At each end of an outdoor 15 kV insulator, a metal fitting must join a 20 mm glass-fibre rod to the live hardware beside it, 60,000 fittings a year. Measured from the rod's axis and from the flat outer face on which the hardware lies, the rod ends 7 mm inside that face, an M8 carriage bolt with an 8.5 mm square neck stands 51.5 mm out, and two 3 mm spring pins stand 60 mm out and 8 mm to either side; the hardware leaves 25 mm of width. Silicone rubber is later moulded round the rod's end and needs the metal there to stay within 32 mm diameter, and the worst load is a bending moment of about 37 N m when a falling fuse holder hits its stop.

The fitting has to grip a brittle rod and carry 37 N m out to a bolt, so I make it one drop forging in S355, which is ductile enough to be crimped.

- **Socket:** 31 mm long, 31.5 mm across at the foot and narrowing with 5° of forging draft. The bore is 20.24 mm, to slide over the rod before crimping, and 24 mm deep, with a 22 mm countersink as lead-in.
- **Tongue:** 24 mm wide and 8.5 mm thick. At its root 37 N m gives about 130 MPa. Even if the section beside the bolt hole carried it all, that would be about 215 MPa, below the 355 MPa yield.
- **Holes:** a 9 mm square hole keeps the bolt from turning, so one spanner is enough. Two 3 mm holes hold the spring pins by their press fit, and the pins keep the hardware in line.

The flat outer face lies on the forging's parting, and all walls taper away from it.

The part in build123d (millimetres):

```python
"""End fitting."""

from math import radians, tan
from build123d import *

FORGE_DRAFT = 5
SQUARE_HOLE = 9
BOLT_X = 51.5
DOWELS = [(60, -8), (60, 8)]
DOWEL_HOLE = 3.2
ROD_END = 123
CRIMP_BORE, CRIMP_LEAD = 20.24, 22  # the fittings slide over the rod and are then crimped down on it
HOUSING_END = 134
COVER = 4
TONGUE_Z, TONGUE_T, TONGUE_W, TONGUE_END = HOUSING_END - COVER, 8.5, 24, 65.5
SOCKET_D = 31.5
SOCKET_L = 31
PIN_D = 3


def outline(points, plane=Plane.XZ):
    """A sketch through corners, rounded where they have a radius."""
    with BuildSketch(plane) as sketch:
        Polygon(*[p[:2] for p in points], align=None)
        for u, v, *radius in points:
            if radius:
                fillet(sketch.vertices().sort_by_distance((u, v, 0))[0], radius[0])
    return sketch.sketch


def pierce(place, size, depth=20, square=False):
    with Locations(place):
        Box(size, size, depth, mode=Mode.SUBTRACT) if square else Cylinder(size / 2, depth, mode=Mode.SUBTRACT)


def dowel_holes(z, d=DOWEL_HOLE):
    pierce([(x, y, z) for x, y in DOWELS], d)


def end_forging():
    with BuildPart() as part:
        half = TONGUE_W / 2
        extrude(outline([(0, -half), (TONGUE_END, -half, 4), (TONGUE_END, half, 4), (0, half)], Plane.XY), TONGUE_T, taper=FORGE_DRAFT)
        fillet(part.edges().group_by(Axis.Z)[-1], 1)
        revolve(outline([(0, 0), (-SOCKET_D / 2, 0), (SOCKET_L * tan(radians(FORGE_DRAFT)) - SOCKET_D / 2, SOCKET_L, 2), (0, SOCKET_L)]))
        fillet(part.edges(Select.NEW).filter_by(lambda e: e.center().Z > 0.1), 2)
    return part.part


bore = CRIMP_BORE

with BuildPart() as part:
    add(end_forging())
    with Locations((0, 0, SOCKET_L)):
        CounterSinkHole(bore / 2, CRIMP_LEAD / 2, SOCKET_L + ROD_END - TONGUE_Z, 90)
    pierce((BOLT_X, 0), SQUARE_HOLE, square=True)
    dowel_holes(0, PIN_D)

result = part.part
```
